- The dark front of a control panel on a buffet warmer: it hides what lies behind, yet lets lit digits and an infrared signal through.
- It lies on a black plastic bezel whose front is part of an upright cylinder, radius 186 mm. The usable face is 55 mm high and spans 28.8° to each side of the middle.
- To cover, measured from the face's centre: a 28 x 22 mm window in the middle, two 12 mm round eyes 42 mm to either side, and a 4 mm moulding mark 18 mm below.
- Touch keys sense a finger through bezel and lens at 29 mm to either side, 10 mm up and down. The lens may add 2 mm at most.
- Wiped with wet cloths; no water may enter at the windows.
- 4,000 a year.

One unbroken sheet over the whole face closes the windows and leaves no joint near the keys. It is smoked polycarbonate: lit digits and infrared pass, and the unlit parts behind stay dark.

At 1 mm thick it takes half of what the keys allow. The sheet is 52 mm high and spans 53°, about 172 mm along the curve. That leaves 1.5 mm of bezel above and below and over 7 mm at each end, so the edge isn't the first thing a cloth catches. The corners are rounded to 3 mm for the same reason.

It is die cut flat, then curved hot over a form to the bezel's 186 mm radius. Bent cold, it would keep trying to straighten and would pull at its ends. It is glued on, so it needs no holes or clips of its own.

CAD program (OpenSCAD, mm):

```openscad
// Lens. It faces +x, with z up; its origin is on the axis of the bezel's cylinder, level with the face's centre.

$fn = 96;

SHELL_R = 180;
PANEL_RISE = 6;
LENS_ARC = 53;
LENS_H = 52;
LENS_T = 1;
LENS_CORNER = 3;

r = SHELL_R + PANEL_RISE;
eps = 0.01;

// What a rounded corner leaves of a square one, with the sharp corner at the origin
module corner_waste() {
    difference() {
        translate([-LENS_CORNER, -LENS_CORNER])
            square(LENS_CORNER + eps);
        translate([-LENS_CORNER, -LENS_CORNER])
            circle(LENS_CORNER);
    }
}

module lens() {
    difference() {
        rotate([0, 0, -LENS_ARC / 2])
            rotate_extrude(angle = LENS_ARC, $fn = 720)
                translate([r, -LENS_H / 2])
                    square([LENS_T, LENS_H]);

        for (side = [0, 1], end = [0, 1])
            mirror([0, side, 0])
                mirror([0, 0, end])
                    rotate([0, 0, LENS_ARC / 2])
                        translate([r - LENS_T, 0, LENS_H / 2])
                            rotate([90, 0, 90])
                                linear_extrude(3 * LENS_T)
                                    corner_waste();
    }
}

lens();
```
